In an electron gun, a tungsten filament sits between two electrodes at −4 kV that focus its electrons. This part is the left electrode, seen from the anode. It holds one filament leg and feeds it 25 A.

Positions count from the gun's middle plane, the insulator's seat and the electrode's front.

- Filament: a coil 4 mm across and 12 mm long, lying across the middle plane. Its axis is 12 mm up and 2.7 mm behind the front. Its 1 mm leg ends 14 mm aside.
- The filament is changed from the front, with the electrode left in place.
- Seat: a channel 10.1 mm wide. An M3 screw enters from below, 4.5 mm aside and 6 mm back, reaching 5 mm in.
- Lead: 3 mm copper from below, 10.5 mm aside and 7.4 mm back.
- The right electrode begins 0.5 mm beyond the middle plane and must not touch.
- The earthed anode is 3 mm ahead.
- Ultra-high vacuum. Ten a year.

Next to a white-hot filament the block must keep its shape and give off hardly any vapour, so it is molybdenum, milled to 10 × 13.5 × 19 mm.

Its half of the cavity is 6.4 mm high and 5.7 mm deep. That leaves 1.2 mm above and below the coil, and the lips over and under it focus the beam. The inner face stops 0.5 mm short of the middle plane, so 1 mm separates the electrodes and the heating current has to pass through the filament.

The leg lies in a jaw that is open to the front, so it can be laid in without moving the block. A step behind it sets the coil's depth, and an M3 screw from above clamps it. The copper lead enters a 3.2 mm hole, 8 mm deep, and is held by a second M3 screw from the front.

The field toward the anode is 4 kV / 3 mm = 1.3 kV/mm. A burr would spark there, so the block is tumbled.

The model, in CadQuery:

```python
"""Opposite cathode block: the left electrode, mirrored from the right one in the last line.
The middle plane is y = 0 and the seat z = 0; the front lies at x = 43.5 and looks to +x."""

import cadquery as cq

HEARTH_H = 40
FILAMENT_X = 40.8
FILAMENT_Z = -21
FILAMENT_WIRE = 1
LEAD_D = 3
LEAD_HOLE = 3.2
CATHODE_XS, CATHODE_YS, CATHODE_H, CATHODE_SCREW_AT, CATHODE_THREAD = (33.5, 43.5), (0.5, 14), 19, (37.5, 4.5), 6.5
CAVITY_W, CAVITY_H, CAVITY_DEPTH, JAW_H, CLAMP_Y, CLAMP_SCREW_L = 14, 6.4, 5.7, 3.2, 10.5, 6  # the filament's cavity, and the open jaws for its legs
LEAD_X, LEAD_DEPTH, LEAD_SCREW_Z = CATHODE_XS[1] - CLAMP_SCREW_L - LEAD_D + LEAD_HOLE / 2, 8, 4
INSULATOR_H = 7
CATHODE_Z = INSULATOR_H - HEARTH_H


def disc(d, z0, z1, at):
    return cq.Workplane("XY", origin=(*at, z0)).circle(d / 2).extrude(z1 - z0)


def block(x0, x1, y0, y1, z0, z1):
    return cq.Workplane("XY", origin=(x0, y0, z0)).box(x1 - x0, y1 - y0, z1 - z0, centered=False)


def make_cathode_block():
    """Half of the cavity whose lips focus the beam. The filament's leg is laid into the open jaw from the front, against a step, which sets the coil's depth."""
    front, axis = CATHODE_XS[1], FILAMENT_Z - CATHODE_Z
    cavity = (
        cq.Workplane("XY", origin=(front - CAVITY_DEPTH, 0, axis))
        .box(CAVITY_DEPTH, CAVITY_W, CAVITY_H, centered=(False, True, True))
        .edges("|X")
        .fillet(JAW_H / 2)
    )
    lead_screw = (
        cq.Workplane("YZ", origin=(LEAD_X, CLAMP_Y, LEAD_SCREW_Z))
        .circle(3 / 2)
        .extrude(front - LEAD_X)
    )
    return (
        block(*CATHODE_XS, *CATHODE_YS, 0, CATHODE_H)
        .cut(cavity)
        .cut(block(front - CAVITY_DEPTH, front, *CATHODE_YS, axis, axis + JAW_H))
        .cut(block(FILAMENT_X - FILAMENT_WIRE / 2, front, *CATHODE_YS, axis - FILAMENT_WIRE / 2, axis))
        .cut(disc(3, axis + JAW_H, CATHODE_H, (FILAMENT_X, CLAMP_Y)))
        .cut(disc(3, 0, CATHODE_THREAD, CATHODE_SCREW_AT))
        .cut(disc(LEAD_HOLE, 0, LEAD_DEPTH, (LEAD_X, CLAMP_Y)))
        .cut(lead_screw)
    )


result = make_cathode_block().mirror("XZ")
```
